- The valve that drives a pool cleaner: it must shut and open by itself about five times a second in the suction stream, and so jolt the head along.
- 75 to 100 L/min at up to 35 kPa, with sand and bits of leaf. About 10 million beats a season; the owner replaces it.
- Datum: the underside of the inlet plate, lengths upward. The plate's bore is 36 mm and 11 mm long. Below it is a 48 mm round space.
- The outlet tube is 26 mm outside, 23 inside, and starts at 124. It has a groove 3 mm wide and 0.4 deep, 10 mm from its end.
- A clamp ring of 30.4 mm bore, 5 mm long, goes over the joint at 133.
- The chamber round it is at least 45 mm across and shares the hose's suction.
- Chlorinated water. 30,000 a year, plus spares.

Ten million beats in grit rule out a hinge, so the valve is one soft tube that flexes: TPE of about 35 Shore A, with a 2.2 mm skin.

The passage narrows from a 30 mm mouth along a taper to a flat waist, 38.6 x 6 mm, then returns over a shorter taper to round. Chamber suction pulls the waist open to about 16 mm; fast water inside draws it shut. The folds have a 2.8 mm radius, since a sharp crease would tear first. Ribs along both sides and on the short taper stiffen it. Life is to be tested.

At the inlet, a flange lies under the plate and three ribs of 37 mm seal in its 36 mm bore. At the outlet, a 24.8 mm cuff stretches over the tube, with a bead for its groove and an outer groove for the clamp ring.

The mould parts through the side ribs. Two cores meet in the round cuff, away from the folds, and the soft part strips off them.

The model, in build123d:

```python
"""Diaphragm. z = 0 is the underside of its flange, 6 mm below the underside of the inlet plate; z runs up toward the outlet."""

import math
from functools import cache
from build123d import *

S_SEAT = 44  # the shoulder in the body that keeps the inlet plate in
SEAT_PLAY = 0.8
PLATE_H = 11
PLATE_BORE_R = 18
S_PLATE = S_SEAT + SEAT_PLAY
DIAPHRAGM_L, DIAPHRAGM_W, SKIN = 150, 44, 2.2
MOUTH_R, MOUTH_FLANGE_R, MOUTH_FLANGE_T = 15, 22, 6
PASSAGE = [(20, MOUTH_R, MOUTH_R, MOUTH_R), (40, 17, 10.5, 9), (64, 18.5, 6, 5.2), (88, 19.3, 3, 2.8), (98, 19.3, 3, 2.8), (113, 16, 7.5, 6.5), (128, 11.5, 11.5, 11.5)]
CUFF_R = 17
CUFF_STRETCH = 0.6
RING_Z = 139
RING_L = 5
RING_R = 15.2
LIP_RIBS, LIP_RIB_PITCH, LIP_RIB_T = 5, 5.5, 2.2
S_DIAPHRAGM = S_PLATE - MOUTH_FLANGE_T
INNER_D = 26
S_INNER = S_DIAPHRAGM + PASSAGE[-1][0] + 2
GROOVE_Z, GROOVE_W, GROOVE_DEPTH = 10, 3, 0.4  # takes the bead in the diaphragm's cuff


def outline(points, plane=Plane.XZ, radius=0, corners=None):
    """A closed polygon on the plane; the radius rounds all its corners, or those whose numbers are listed."""
    with BuildSketch(plane) as sketch:
        with BuildLine():
            Polyline(*points, close=True)
        make_face()
        if radius:
            chosen = points if corners is None else [points[k] for k in corners]
            fillet([sketch.vertices().sort_by_distance((*p, 0))[0] for p in chosen], radius)
    return sketch.sketch


def waist_section(z, wide, high, fold):
    """Four tangent arcs: two flanks, and two round folds that bend without a notch."""
    centre = wide - fold
    flank = (centre ** 2 + high ** 2 - fold ** 2) / (2 * (high - fold)) if high > fold else high
    turn = math.atan2(flank - high, centre) if high > fold else math.pi / 3
    x, y = centre + fold * math.cos(turn), fold * math.sin(turn)
    with BuildSketch(Plane.XY.offset(z)) as sketch:
        with BuildLine():
            for way in (1, -1):
                ThreePointArc((way * x, -way * y), (way * wide, 0), (way * x, way * y))
                ThreePointArc((way * x, way * y), (0, way * high), (-way * x, way * y))
        make_face()
    return sketch.sketch


def waist(grow):
    """The diaphragm between its round ends."""
    with BuildPart() as tube:
        loft([waist_section(z, *[size + grow for size in sizes]) for z, *sizes in PASSAGE], ruled=True)
    return tube.part


def diaphragm_passage():
    inlet, (outlet, throat, _, _) = PASSAGE[0][0], PASSAGE[-1]
    seat, grip = S_INNER - S_DIAPHRAGM, INNER_D / 2 - CUFF_STRETCH
    bead = seat + GROOVE_Z
    with BuildPart() as passage:
        add(waist(0))
        revolve(outline([(0, -1), (MOUTH_R + 2, -1), (MOUTH_R + 0.2, 2), (MOUTH_R, inlet), (0, inlet)]))
        revolve(outline([(0, outlet), (throat, outlet), (throat, seat), (grip, seat), (grip, bead), (grip - GROOVE_DEPTH, bead + 0.5), (grip - GROOVE_DEPTH, bead + GROOVE_W - 0.5), (grip, bead + GROOVE_W),
                         (grip, DIAPHRAGM_L - 1), (grip + 2, DIAPHRAGM_L + 1), (0, DIAPHRAGM_L + 1)]))
    return passage.part


@cache
def diaphragm_skin():
    inlet, outlet, narrow = PASSAGE[0][0], PASSAGE[-1][0], PASSAGE[4][0]
    neck, bead = PLATE_BORE_R - 0.4, MOUTH_FLANGE_T + PLATE_H
    seals = [p for z in (MOUTH_FLANGE_T + 1.5 + 3 * k for k in range(3)) for p in ((neck, z), (neck + 0.9, z + 0.7), (neck + 0.9, z + 1.2), (neck, z + 1.9))]
    with BuildPart() as skin:
        add(waist(SKIN))
        # Inlet: flange, three sealing ribs and a bead behind the plate
        revolve(outline([(0, 0), (MOUTH_FLANGE_R - 1, 0), (MOUTH_FLANGE_R, 1), (MOUTH_FLANGE_R, MOUTH_FLANGE_T), (neck, MOUTH_FLANGE_T), *seals, (neck, bead),
                         (neck + 1.6, bead), (neck + 1.6, bead + 1), (neck + 0.2, inlet + 0.5), (0, inlet + 0.5)]))
        # Outlet cuff, grooved for the retaining ring
        revolve(outline([(0, outlet - 1), (CUFF_R - 2.2, outlet - 1), (CUFF_R - 1, outlet + 4), (CUFF_R - 1, RING_Z - 3), (CUFF_R, RING_Z - 2), (CUFF_R, RING_Z), (RING_R + 0.1, RING_Z), (RING_R + 0.1, RING_Z + RING_L),
                         (RING_R + 0.7, RING_Z + RING_L), (RING_R + 0.7, RING_Z + RING_L + 1.5), (RING_R - 0.4, DIAPHRAGM_L), (0, DIAPHRAGM_L)]))
        # Seam ribs along both folds
        wide = DIAPHRAGM_W / 2
        side = [(MOUTH_R, 26), (wide, 52), (wide, narrow + 10), (CUFF_R - 4, outlet + 2)]
        extrude(outline(side + [(-x, z) for x, z in reversed(side)]), 1.4, both=True)
        # Ribs that stiffen the short taper
        for k in range(LIP_RIBS):
            x = (k - LIP_RIBS // 2) * LIP_RIB_PITCH
            high = math.sqrt((CUFF_R - 2.5) ** 2 - x * x)
            rib = [(4, narrow + 0.5), (0.7 * high, narrow + 5), (high, outlet - 8), (high - 0.5, outlet)]
            extrude(outline(rib + [(-y, z) for y, z in reversed(rib)], Plane.YZ.offset(x)), LIP_RIB_T / 2, both=True)
    return skin.part


with BuildPart() as diaphragm:
    add(diaphragm_skin())
    add(diaphragm_passage(), mode=Mode.SUBTRACT)

result = diaphragm.part
```
